This is the fixed deck of a round cleaning robot, 100,000 a year; sizes are in mm from the robot's centre at floor level, x right, y forward. It rests on eight posts of height 68 at (±128, 74), (±84, 122), (±141, -64), (86, -137) and (-14, -163), meets walls of radius 181 at height 76 behind, and in front lies inside a bumper rim of radius 172 that slides back 4. It carries flush lids of radius 158 up to height 86, the rear one held by three pairs of magnets 6 x 2, one in the lid over one in the deck, at (±100, -57) and (0, -138), a lidar hung at (±33, 98) and (33, 54) at height 73, its cap on three evenly spaced feet at radius 27.9 round (0, 76), one of them straight behind, and three keys at y 138, x 0 and ±18, whose board hangs at (±30, 138) at height 73. A dust bin with a lid 179 wide, which with its hinges and catches reaches from y -63.3 to 31.3, lifts out through it, and in use must stay down and be pressed back on the gasket of the air duct behind it; 100 N may press on the cap, with firm ground below: a counterweight at (±24, 111), height 58.5, reached through holes of 8.6 in the main board, and the roof of the roller's well along y 33, height 55.

One PC-ABS moulding does all this, because the many bosses, ribs and openings then cost little extra. The deck plate is 3 mm thick and sunk by 3, so the lids lie flush. In front the edge stops at radius 167.5, clear of the bumper at full travel, and a lower ledge runs on to 172 to close the gap under it.

A plate this wide, with holes for bin and lidar, would bend under 100 N. Two cross-shaped struts and a foot therefore end 0.3 mm above the firm ground and take over after that. Ribs 1.8 thick stiffen the rest.

The bin is held by two detents that reach 0.7 mm over its lid. Each sits on a bar freed by a slot 60 long, so it springs aside when the bin is pulled. A scoop at the rear lets a fingertip under the flush lid above the bin.

The part in CadQuery (millimetres):

```python
"""Upper shell."""

import math
import cadquery as cq

DRAFT, RIB_DRAFT, SHUT_OFF = 1, 0.6, 4  # the last where the mould's halves shut on each other
WALL = 3
SKIN = 2
PILOT = 2.4
BOSS = 6
SMALL_PILOT, SMALL_CLEAR, SMALL_BOSS = 1.85, 2.5, 5  # for 2.2 thread-forming screws
BODY_R = 181
FLOOR_R = 172
SHOULDER = 76
DECK = 86
LID_Z, CEILING = DECK - WALL, DECK - 2 * WALL
SHELL_POSTS = [(128, 74), (-128, 74), (84, 122), (-84, 122), (141, -64), (-141, -64), (86, -137), (-14, -163)]
POST_TOP = 68
LID_R = 158
LID_MAGNETS = [(100, -57), (-100, -57), (0, -138)]
SCOOP, SCOOP_Z = (0, -161.5, 30, 21), 77.5  # a fingertip goes in behind the lid, and under its edge
SHELL_STEP_Y, BAY_WALL_Z = -4.9, (60, 76.5)
LIDAR, TURRET_R, TURRET_LEG_R = (0, 76), 34, 27.9
LIDAR_EARS = [(33, 98), (-33, 98), (33, 54)]
KEYS, KEY_D, KEY_BOARD_Z, KEY_BOSS_X = [(-18, 138), (0, 138), (18, 138)], 11, 71.4, 30
STRUT = (24, 111)
STRUT_SPAN = 7
WELL_ROOF = 52
BIN_X = 88
BIN_Y = (-58, 28)
BIN_TOP = 74.6
BIN_T = 2.2
SEAL_SHUT = 2.1
BIN_LID_Z = BIN_TOP + SEAL_SHUT
BIN_LID_OVER = 1.4
BIN_HINGE = (74, -61, 72.3)
KNUCKLE_R = 2.2
DETENT, DETENT_L = (BIN_X + BIN_LID_OVER - 0.7, sum(BIN_Y) / 2, BIN_LID_Z + BIN_T + 0.9), 10  # its tip reaches over the bin's lid
BAY_ROOF = 50.5
WEIGHT = (114, 55, 2.5)
BOARD_T = 1.6


def polar(r, degrees):
    return r * math.cos(math.radians(degrees)), r * math.sin(math.radians(degrees))


def rim(r, degrees):
    """The point at radius r, so many degrees from the front toward the right."""
    return polar(r, 90 - degrees)


def both(*points):
    return [(side * p[0], *p[1:]) for p in points for side in (1, -1)]


def lean(height, draft=DRAFT):
    return abs(height) * math.tan(math.radians(draft))


def rect(x0, x1, y0, y1, r=0):
    return [(x0, y0, r), (x1, y0, r), (x1, y1, r), (x0, y1, r)]


def around(x, y, long, wide, r=0):
    return rect(x - long / 2, x + long / 2, y - wide / 2, y + wide / 2, r)


def cross(span, thick, at=(0, 0)):
    a, b = span / 2, thick / 2
    return [(at[0] + x * c - y * s, at[1] + x * s + y * c) for c, s in ((1, 0), (0, 1), (-1, 0), (0, -1)) for x, y in ((a, -b), (a, b), (b, b))]


def outline(corners, inset=0, z=0):
    """A closed wire through corners (x, y) or (x, y, radius), moved inward by inset."""
    if sum(a[0] * b[1] - a[1] * b[0] for a, b in zip(corners, corners[1:] + corners[:1])) < 0:
        corners = corners[::-1]
    spots, ends = [cq.Vector(c[0], c[1], z) for c in corners], []
    for k, spot in enumerate(spots):
        come, go = (spot - spots[k - 1]).normalized(), (spots[(k + 1) % len(spots)] - spot).normalized()
        turn = math.atan2(come.cross(go).z, come.dot(go))
        inward = cq.Vector(0, 0, 1).cross(come + go).normalized()
        tip, side = spot + inward * (inset / math.cos(turn / 2)), math.copysign(1, turn)
        r = max(corners[k][2] - side * inset, 0.1) if corners[k][2:] and corners[k][2] else 0
        back = r * math.tan(abs(turn) / 2)
        ends.append((tip - come * back, tip + inward * (side * r * (1 / math.cos(turn / 2) - 1)), tip + go * back))
    edges = []
    for (start, middle, end), following in zip(ends, ends[1:] + ends[:1]):
        if (end - start).Length > 1e-6:
            edges.append(cq.Edge.makeThreePointArc(start, middle, end))
        if (following[0] - end).Length > 1e-6:
            edges.append(cq.Edge.makeLine(end, following[0]))
    return cq.Wire.assembleEdges(edges)


def block(corners, z0, z1, inset=0, draft=None):
    """The outline at z0, raised or sunk to z1, where its draft makes it smaller. Walls to 3 high have none."""
    draft = (DRAFT if abs(z1 - z0) > 3.01 else 0) if draft is None else draft
    if not draft:
        return cq.Solid.extrudeLinear(outline(corners, inset, z0), [], cq.Vector(0, 0, z1 - z0))
    return cq.Solid.makeLoft([outline(corners, inset, z0), outline(corners, inset + lean(z1 - z0, draft), z1)], True)


def post(at, d, z0, z1, draft=None):
    """A round boss or hole of diameter d at z0, which its draft makes smaller toward z1."""
    draft = (RIB_DRAFT if abs(z1 - z0) > 3.01 else 0) if draft is None else draft
    foot, way = cq.Vector(at[0], at[1], z0), cq.Vector(0, 0, z1 - z0)
    if not draft:
        return cq.Solid.makeCylinder(d / 2, abs(z1 - z0), foot, way)
    return cq.Solid.makeCone(d / 2, d / 2 - lean(z1 - z0, draft), abs(z1 - z0), foot, way)


def pin(at, d, z0, z1):
    return post(at, d, z0, z1, 0)


def turned(profile, at=(0, 0)):
    """A profile of corners (r, z) revolved about an upright axis."""
    upright = cq.Plane(origin=(at[0], at[1], 0), xDir=(0, -1, 0), normal=(-1, 0, 0))
    return cq.Solid.revolve(outline(profile), [], 360.0, cq.Vector(0, 0, 0), cq.Vector(0, 1, 0)).moved(cq.Location(upright))


def along_x(profile, x0, x1):
    """A profile of corners (y, z) drawn out along x."""
    return cq.Workplane("YZ", origin=(x0, 0, 0)).polyline(profile).close().extrude(x1 - x0).val()


def along_y(profile, y0, y1):
    """A profile of corners (x, z) drawn out along y."""
    return cq.Workplane("XZ", origin=(0, y0, 0)).polyline(profile).close().extrude(y0 - y1).val()


def group(*solids):
    """The solids on one workplane, to be joined or cut in one go."""
    return cq.Workplane("XY").newObject(list(solids))


def common(a, b):
    return a.intersect(b).Solids()[0]


def paired(*solids):
    """The solids, and their mirror images on the left side."""
    return [s for solid in solids for s in (solid, solid.mirror("YZ"))]


def at_rim(degrees, r=0):
    """A frame on the rim: its y points outward."""
    return cq.Location(cq.Vector(*rim(r, degrees), 0), cq.Vector(0, 0, 1), -degrees)


TURRET_LEGS = [(LIDAR[0] + dx, LIDAR[1] + dy) for dx, dy in (rim(TURRET_LEG_R, a) for a in (60, 180, 300))]
BAY_TOP = BAY_ROOF + WALL
WELL_TOP = WELL_ROOF + WALL


def shell_rear():
    """All that lies behind the leaning step from the shell's rear rim to its front one."""
    return along_x([(-200, 70), (SHELL_STEP_Y + lean(SHOULDER - 70, SHUT_OFF), 70), (SHELL_STEP_Y - lean(90 - SHOULDER, SHUT_OFF), 90), (-200, 90)], -200, 200)


def bay_relief():
    """What is cut from the wall of the bin's bay, which hangs down at the front only."""
    return block([(-100, -70), (100, -70), (100, 17), (-62, 17), (-62, 40), (-100, 40)], BAY_WALL_Z[0] - 1, BAY_WALL_Z[1], draft=SHUT_OFF)


brim, inside, skirt = FLOOR_R - 4.5, LID_R + WALL, BODY_R - WALL - 0.7
deck = [(inside, LID_Z), (inside - 0.1, CEILING), (0, CEILING), (0, LID_Z), (LID_R, LID_Z), (LID_R, DECK)]  # sunk for the lid and the top cover
rear = turned(deck + [(BODY_R - 0.2, DECK, 6), (BODY_R, SHOULDER), (skirt, SHOULDER), (skirt - 0.1, 71), (skirt - 1.7, 71), (skirt - 1.9, LID_Z - 1), (skirt - 2.9, LID_Z)])
rear = rear.rotate(cq.Vector(0, 0, 0), cq.Vector(0, 0, 1), 180)
front = turned(deck + [(brim, DECK, 1), (brim + 0.1, LID_Z - 1), (FLOOR_R, LID_Z - 1), (FLOOR_R, CEILING), (brim - WALL + 0.1, CEILING), (brim - WALL, LID_Z)])
side, (tip, middle, tip_z) = BIN_X + BIN_LID_OVER, DETENT
bay = rect(-side - 0.1, side + 0.1, BIN_HINGE[1] - KNUCKLE_R - 0.5, BIN_Y[1] + 3.5, 6)
keys = both((KEY_BOSS_X, KEYS[0][1]))

shell = group(common(rear, shell_rear())).union(group(front.cut(shell_rear())))
shell = shell.cut(group(block(rect(-200, 200, -8, 10), 70, SHOULDER)))  # the skirt stops short of the step

# the bin's bay, and three cups for the lid's magnets
shell = shell.union(group(block(bay, LID_Z - 1, BAY_WALL_Z[0], inset=-WALL), *(post(p, 12, LID_Z - 1, LID_Z - 5.4) for p in LID_MAGNETS)))
shell = shell.cut(group(block(bay, DECK, 59, inset=-0.4), bay_relief(), *paired(block(around(0, 0, 14, 14), 70, SHOULDER).moved(at_rim(126.8, BODY_R - 4)))))
shell = shell.cut(group(*(pin(p, 9.4, LID_Z - 2, DECK) for p in LID_MAGNETS), *(pin(p, 6.1, LID_Z - 4, DECK) for p in LID_MAGNETS)))

# two spring bars whose detents hold the bin down with 16 N; two wedges that press it back on the duct's gasket
shell = shell.cut(group(*paired(block(rect(side + 2.2, side + 4, middle - 30, middle + 30), BAY_WALL_Z[1], LID_Z, draft=RIB_DRAFT))))
detent = along_y([(tip + 1.5, tip_z - 1.8), (tip, tip_z), (tip, tip_z + 0.4), (tip + 1.5, LID_Z - 0.4)], middle - 6, middle + 6)
wedge = along_x([(BIN_Y[1] - 0.2, 60), (BIN_Y[1] + 4.5, 60), (BIN_Y[1] + 4.5, 74), (BIN_Y[1] - 0.1, 66)], 28, 32)
shell = shell.union(
    group(
        *paired(
            common(detent, block(around(side, middle, 6, DETENT_L), tip_z - 1.9, LID_Z)),
            common(wedge, block(around(30, BIN_Y[1], 2, 12), 60, 75, draft=RIB_DRAFT)),
        )
    )
)

# the turret's collar, and the keys' holes
shell = shell.union(group(turned([(TURRET_R - 2.2, LID_Z - 1), (TURRET_R + 0.2, LID_Z - 1), (TURRET_R, 88, 0.8), (TURRET_R - 2, 88, 0.8)], LIDAR)))
shell = shell.cut(
    group(
        pin(LIDAR, 50, CEILING, LID_Z),
        *(pin(p, SMALL_CLEAR, CEILING, LID_Z) for p in TURRET_LEGS),
        *(pin(p, KEY_D + 0.5, CEILING, LID_Z) for p in KEYS),
    )
)

# ribs and bosses
ribs = ((22, 122, 72), (46, 100, 72), (110, 100, 77), (128, 108, 77), (146, 79, 77), (164, 70, 77))
shell = shell.union(group(*paired(*(block(rect(-0.9, 0.9, r0, LID_R), CEILING + 0.5, z, draft=RIB_DRAFT).moved(at_rim(a)) for a, r0, z in ribs))))
shell = shell.union(group(*(post(p, BOSS, POST_TOP, LID_Z + 0.1 if math.hypot(*p) > LID_R + 3.3 else CEILING + 0.1, draft=-RIB_DRAFT) for p in SHELL_POSTS)))
shell = shell.union(
    group(
        *(post(p, SMALL_BOSS, CEILING + 0.5, CEILING - 7) for p in LIDAR_EARS),
        *(post(p, SMALL_BOSS, CEILING + 0.5, KEY_BOARD_Z + BOARD_T) for p in keys),
    )
)

# the scoop behind the lid
shell = shell.union(group(block(around(*SCOOP, 6), LID_Z, SCOOP_Z - SKIN, inset=-SKIN, draft=5)))
shell = shell.cut(group(block(around(*SCOOP, 6), DECK, SCOOP_Z, draft=5)))

# struts and a foot round the turret, which land on the counterweight and on the roller's well before the deck meets anything
shell = shell.union(
    group(
        *(block(cross(STRUT_SPAN, 2, p), CEILING + 0.5, BAY_TOP + 2 * WEIGHT[2] + 0.3, draft=RIB_DRAFT) for p in both(STRUT)),
        block(rect(-18, 26, BIN_Y[1] + 3.9, BIN_Y[1] + 6), 60, WELL_TOP + 0.3, draft=RIB_DRAFT),
    )
)
shell = shell.cut(
    group(
        *(post(p, PILOT, POST_TOP, CEILING if p[1] > SCOOP[1] else SCOOP_Z - SKIN) for p in SHELL_POSTS),
        *(post(p, SMALL_PILOT, CEILING - 7, CEILING + 0.5) for p in LIDAR_EARS + keys),
    )
)

result = shell
```
